The small quadcopter has a hollow oval post on its tail, which helps the flyer tell tail from nose at 10 m. Please design the piece that closes its open top and makes it read as a little radar head, long in the direction of flight.

Datum is the centre of the post's flat top. There the post measures 5.7 x 10.2 mm outside and 3.7 x 8.2 mm inside, long axis fore and aft. The opening widens slightly further down, and the post is empty. You have 10 mm of height above it.

This is the craft's highest point. When the 47 g craft lands upside down, from up to 1 m, it touches first. The post is white ABS and the joint is never opened again. We need 100,000 a year.

The piece has to close an oval hole, look like a radar head and take a knock from above. I mould it in ABS, so that it matches the post and one glue suits both.

The outside is half of a long ellipsoid, 8 x 16.6 mm and 3.7 mm high. It overhangs the post by 1.1 mm at the sides and 3.2 mm at the ends, which hides the joint. The flat underside rests on the post's rim, so a landing on the cap pushes straight into the post's walls and not on the glue.

An oval spigot, 3.5 x 8 mm and 2.5 mm long, enters the opening with about 0.1 mm all round for glue. Being oval, it also keeps the cap's long axis fore and aft. It still goes in either way round, but half a turn only moves the dimple, which lies 1.2 mm off the middle, toward the other end. Its tip is bevelled to find the hole. A core from below leaves the spigot 1 mm walls and the roof 1.3 mm, or 0.9 mm under the small dimple in its top; the dome beside it is still about 3 mm thick and may sink.

The part in FreeCAD (millimetres):

```python
"""Mast cap."""

import math
import FreeCAD as App
import Part
from FreeCAD import Vector

WALL = 1
DRAFT = 1
MAST_HALF = (2.85, 5.1)
MAST_CAP_HALF, MAST_CAP_HEIGHT, MAST_DIMPLE_Y, MAST_DIMPLE_D = (4, 8.3), 3.7, 1.2, 1
MAST_SPIGOT = 2.5
GLUE_GAP = 0.2


def peg(d, z, to, draft=DRAFT):
    """A round peg, d across at z, that narrows by the draft toward the height `to`."""
    less = abs(to - z) * math.tan(math.radians(draft))
    return Part.makeCone(d / 2, d / 2 - less, abs(to - z), Vector(0, 0, z), Vector(0, 0, to - z))


def upright_ellipse(half, z):
    """An ellipse at height z with these half sizes in x and y, the longer one in y."""
    return Part.Ellipse(Vector(0, half[1], z), Vector(-half[0], 0, z), Vector(0, 0, z))


def oval_peg(half, z, to, draft=DRAFT):
    """An upright oval that has these half sizes at z and narrows by the draft toward the height `to`."""
    less = abs(to - z) * math.tan(math.radians(draft))
    wires = [Part.Wire(upright_ellipse([h - by for h in half], height).toShape()) for height, by in ((z, 0), (to, less))]
    return Part.makeLoft(wires, True, True)


wide, long = MAST_CAP_HALF
middle = MAST_CAP_HEIGHT - wide
arc = Part.ArcOfEllipse(upright_ellipse(MAST_CAP_HALF, middle), math.pi, 2 * math.pi).toShape()
axis = Part.makeLine(Vector(0, long, middle), Vector(0, -long, middle))
part = Part.Face(Part.Wire([arc, axis])).revolve(Vector(0, 0, middle), Vector(0, 1, 0), 360)
part = part.cut(Part.makeBox(20, 20, 10, Vector(-10, -10, -10)))

bore = [half - WALL - GLUE_GAP / 2 for half in MAST_HALF]
part = part.fuse(oval_peg(bore, 0.3, 0.4 - MAST_SPIGOT, 0.2))
part = part.fuse(oval_peg([half - 0.01 for half in bore], 0.4 - MAST_SPIGOT, -MAST_SPIGOT, 25)).removeSplitter()
part = part.cut(oval_peg([half - WALL for half in bore], -MAST_SPIGOT - 0.5, MAST_CAP_HEIGHT - 1.3))
dimple = peg(MAST_DIMPLE_D + 0.1, 0.2, -0.4, 15)
part = part.cut(dimple.translated(Vector(0, MAST_DIMPLE_Y, MAST_CAP_HEIGHT)))

result = part
Part.show(result)
```
